Closes a greased worm gear case from below. Radii from the pivot axis; z above the ground.

- Case: flat joint face at z 69, a wall between radius 93 and 105. On the frame side, beyond x −62, the case continues downward with a recess of radius 93.
- Under it a steel arm swings, top at z 63. Nothing may touch it.
- Through it passes the wheel's hub, 100 mm across, sealed by a bought lip seal of 100 × 112 × 6 mm that may project into the case.
- Above it the wheel turns: its web over the seal at z 71, its rim from radius 72 outward at z 70.
- Beside it runs the worm: axis at x −110, z 86, 53 mm over the threads, in a 55 mm bore that cuts into the recess's wall.
- Grease inside, without pressure; rain and grit outside.
- 160 a year.

Between joint face and arm there are only 6 mm. The plate is 5 mm thick, which leaves 1 mm to the moving arm, and its four M4 screws are countersunk from below. The 6 mm seal projects 1 mm into the case, which leaves 1 mm to the wheel's web.

The outline is laser-cut from 6061-T6: radius 105 under the case wall, and 92.7 where the plate enters the recess. The screws sit at radius 99, in the middle of the 12 mm wall. The joint takes a bead of sealant, so it needs no gasket groove. On the frame side, though, there is no joint face, only a gap of 0.3 mm round the plate's edge. Beside the worm, its bore leaves just 0.4 mm of wall against that edge, and a bead laid on beforehand is wiped off in the recess. The bead alone would not seal there. So once the plate is screwed on, a 3 mm fillet of sealant is run from below along its edge and the recess's wall, and the 0.5 mm slot at each end, where the plate steps out to radius 105 beside the case, is filled with sealant too, before the recess is closed underneath. Sealant that is pressed up through the gap into the worm's bore is wiped out before the worm goes in. The fillet hangs lower than the arm's top, but clears the arm, which reaches only to radius 76 on that side.

Two features need the mill. The 112 mm seat must be round and to size for the seal's press fit. And the worm's threads would cut into the plate's edge at full thickness. Beyond x −87 the top is therefore lowered by 3.5 mm, which leaves 1.5 mm of metal and about 0.3 mm to the threads. That clearance is small and has to be checked on each case.

The part in CadQuery (millimetres):

```python
"""Seal plate. Closes the gear case round the wheel's hub; its joint takes a bead of flange sealant"""

from math import cos, radians, sin
import cadquery as cq

CLEARANCE = {3: 3.4, 4: 4.5, 5: 5.5, 6: 6.6, 8: 9, 10: 11}
SUNK_HEAD = 2.24  # ISO 10642, times the thread
LEAD_IN = 0.5
CASE_R = 105
CASE_BOTTOM = 69
LEG_X = -62
POCKET_R = 93
SEAL_D = 112
SEAL_T = 5
WORM_STEP_X = -87
WORM_STEP = 3.5
SEAL_SCREW_R, SEAL_SCREW_ANGLES = 99, (-112, -54, 54, 112)


def polar(r, angle):
    return (r * cos(radians(angle)), r * sin(radians(angle)))


SEAL_SCREWS = [polar(SEAL_SCREW_R, a) for a in SEAL_SCREW_ANGLES]

base = cq.Workplane("XY", origin=(0, 0, CASE_BOTTOM - SEAL_T))

leg_side = (
    cq.Workplane("XY")
    .box(CASE_R, 2 * CASE_R, SEAL_T, centered=(False, True, False))
    .translate((LEG_X + 0.5 - CASE_R, 0, CASE_BOTTOM - SEAL_T))
)
worm_step = (
    cq.Workplane("XY")
    .box(WORM_STEP_X + CASE_R, 2 * CASE_R, WORM_STEP, centered=(False, True, False))
    .translate((-CASE_R, 0, CASE_BOTTOM - WORM_STEP))
)

part = (
    base.circle(CASE_R).extrude(SEAL_T)
    .cut(leg_side)
    .union(base.circle(POCKET_R - 0.3).extrude(SEAL_T))  # enters the recess; a fillet of sealant from below closes the gap
    .cut(worm_step)  # clears the worm
)
part = (
    part.faces(">Z").workplane(origin=(0, 0, 0))
    .cskHole(SEAL_D, SEAL_D + 2 * LEAD_IN, 90)
)
part = (
    part.faces("<Z").workplane(origin=(0, 0, 0))
    .pushPoints(SEAL_SCREWS)
    .cskHole(CLEARANCE[4], SUNK_HEAD * 4, 90)
)

result = part
```
